A toy robot wears a pretend keypad on its chest: twelve keys in three rows of four, split into a left and a right block, which look pressable but do not move. The pad drops into a recess of 32.2 x 19.0 mm, 2.2 mm deep below the flat chest but only 1.7 mm at its lower edge, where the chest slopes back, and whose 1.3 mm ABS back wall has two 2.0 mm holes on the recess's mid-height, 14 mm each side of centre, with 3 mm free behind them. It may stand up to 4 mm proud of the chest, must not come off under a child's fingernails, and 100,000 are made a year.

Since no key moves, all twelve can be one piece with their panel. I mould it in ABS, 32 x 18.8 mm, which leaves 0.1 mm a side in the recess.

Two 1.8 mm pegs pass the wall and are heat-staked to heads 3 mm across and 0.8 mm thick. The model shows them staked; they are moulded straight and 3.5 mm long, as each head takes 2.2 mm of peg beyond the wall. That leaves no screw or clip in sight and cannot be undone from outside. The gate can sit on a peg's tip, where staking melts its mark away.

The keys are 5.2 x 3.7 mm at a 4.35 mm pitch, so only 0.65 mm separates the rows. Steel that thin must be short, so the gaps stop at a plinth under each column, 1.4 mm below the key tops. Each key is hollowed from behind to a 1.2 mm roof, the same as the base plate, to avoid sink marks. Between the hollows, though, the plinths as drawn are solid and 2.55 mm thick, which can still sink the columns' sides. Before the mould is cut, the three hollows of each column must be joined by a slot 2.3 mm deep from behind, which leaves 1.2 mm under the gaps. The keys end 2.7 mm proud of the chest.

The model, in build123d:

```python
"""Key panel. Twelve dummy keys; its two pegs are heat-staked inside the chest, and are shown so.
z = 0 is the recess's floor, 2.2 mm below the flat chest, and the keys point toward +z."""

import math
from build123d import *

WALL = 1.3
DRAFT, RIB_DRAFT = 1.0, 0.6
PANEL_W = 32
PANEL_H = 18.8
PANEL_T = 1.2
PAD_W, PAD_H, PAD_T = 28.2, 15.6, 0.7
FRAME_W, FRAME_T = 1.1, 0.45
KEY_W, KEY_H, KEY_TOP = 5.2, 3.7, 4.9
KEY_PLINTH = 3.5  # the gaps between the rows end here, so that their steel stands
KEY_COLUMNS, KEY_ROWS, KEY_PITCH = (-9.9, -3.6, 3.6, 9.9), 3, 4.35
PEG_X, PEG_D, STAKE_D, STAKE_H = 14, 1.8, 3, 0.8


def tan(angle):
    return math.tan(math.radians(angle))


def pair(x, y):
    return [(x, y), (-x, y)]


def oblong(x0, x1, y0, y1, radius=0):
    with BuildSketch() as outline:
        with Locations(((x0 + x1) / 2, (y0 + y1) / 2)):
            Rectangle(abs(x1 - x0), abs(y1 - y0))
        if radius:
            fillet(outline.vertices(), radius)
    return outline.sketch


def centred(width, height, at=(0, 0), radius=0):
    return oblong(at[0] - width / 2, at[0] + width / 2, at[1] - height / 2, at[1] + height / 2, radius)


def stub(outline, root, tip, angle=RIB_DRAFT):
    """A rib, pad or pocket that has this outline at z = root and narrows by its draft toward z = tip."""
    with BuildPart() as rib:
        extrude(outline, abs(tip - root), dir=(0, 0, 1))
        if angle:
            draft([f for f in rib.faces() if abs(f.normal_at().Z) < 0.5], Plane.XY, angle)
    return (rib.part if tip > root else rib.part.mirror(Plane.XY)).moved(Pos(0, 0, root))


def post(at, d, tip, root, angle=RIB_DRAFT):
    """A boss or core pin of diameter d at z = tip, which widens by its draft toward z = root."""
    way, long = Plane((*at, tip), z_dir=(0, 0, root - tip)), abs(root - tip)
    return Solid.make_cone(d / 2, d / 2 + long * tan(angle), long, way) if angle else Solid.make_cylinder(d / 2, long, way)


def key_panel(peg_long):
    with BuildPart() as panel:
        add(stub(centred(PANEL_W, PANEL_H, radius=0.5), 0, PANEL_T + FRAME_T, DRAFT))
        add(stub(centred(PANEL_W - 2 * FRAME_W, PANEL_H - 2 * FRAME_W, radius=0.5), PANEL_T + FRAME_T, PANEL_T, 10), mode=Mode.SUBTRACT)
        add(stub(centred(PAD_W, PAD_H, radius=0.5), PANEL_T, PANEL_T + PAD_T, 10))
        for x in KEY_COLUMNS:
            add(stub(centred(KEY_W + 0.2, (KEY_ROWS - 1) * KEY_PITCH + KEY_H + 0.2, (x, 0), 0.5), PANEL_T, KEY_PLINTH, DRAFT))
            for row in range(KEY_ROWS):
                at = (x, (row - (KEY_ROWS - 1) / 2) * KEY_PITCH)
                add(stub(centred(KEY_W, KEY_H, at, 0.5), KEY_PLINTH, KEY_TOP, 1.5))
                add(stub(centred(KEY_W - 1.9, KEY_H - 1.9, at, 0.3), 0, KEY_TOP - PANEL_T, DRAFT), mode=Mode.SUBTRACT)
        fillet([e for f in panel.faces().group_by(Axis.Z)[-1] for e in f.edges()], 0.25)
        add([post(at, PEG_D, -peg_long, 0, 0) for at in pair(PEG_X, 0)])
    return panel.part


with BuildPart() as panel:
    add(key_panel(WALL))
    with Locations(*[(x, y, -WALL) for x, y in pair(PEG_X, 0)]):
        Cylinder(STAKE_D / 2, STAKE_H, align=(Align.CENTER, Align.CENTER, Align.MAX))

result = panel.part
```
